The lever of an arcade joystick tilts 8 degrees each straight way about this part's centre, which is the datum. The part sits on a 5.95 mm steel shaft under a shoulder 8 mm across, 3 above the datum, and runs in a glass-filled nylon socket: a greased 90 degree cone with its apex 9.9 below, and above it a round wall of 7.2 mm radius that ends 2 above. A spring pulls it into the cone with 8 N, a hard push on the lever loads it sideways with 300 N, and a flat disc 7 below must not be touched; 30,000 are needed a year.

A ball is the shape that can tilt every way in a cone. With a radius of 7 mm it touches this cone on a ring 4.95 below its centre and has 0.2 mm of room at the wall. In a hard push the 8 N spring can't hold it down, so it needs its equator to lean on that wall. The 300 N on the shaft then gives 300 / (5.95 × 9) = 5.6 MPa as an average over the bore.

I choose acetal, which slides well on greased nylon, and mould it. The ball is cut flat 3 above the centre, where the shoulder bears, and 6 below, clear of the disc.

The bore is 6.15 mm at the middle and opens toward both ends, so two core pins can meet there. It turns freely on the shaft.

The gate would leave a mark that rubs on the wall. It therefore lies on a flat 0.5 mm deep at the equator, away from the ring that runs in the cone.

The model, in CadQuery:

```python
"""Pivot."""

from math import radians, tan
import cadquery as cq

FINE_DRAFT = 0.6
FOOT_D = 5.95
PIVOT_R = 7
PIVOT_FLAT = 6.5
PIVOT_TOP = 3

BORE = FOOT_D / 2 + 0.1
BORE_END = BORE + PIVOT_R * tan(radians(FINE_DRAFT))

# a flat keeps the gate mark off the socket's wall
envelope = (
    cq.Workplane("XY")
    .box(3 * PIVOT_R, 3 * PIVOT_R, PIVOT_TOP + 6, centered=(False, True, False))
    .translate((PIVOT_FLAT - 3 * PIVOT_R, 0, -6))
)

bore = (
    cq.Workplane("XZ")
    .polyline([
        (0, -PIVOT_R),
        (BORE_END, -PIVOT_R),
        (BORE, 0),
        (BORE_END, PIVOT_R),
        (0, PIVOT_R),
    ])
    .close()
    .revolve(360, (0, 0, 0), (0, 1, 0))
)

result = cq.Workplane("XY").sphere(PIVOT_R).intersect(envelope).cut(bore)
```
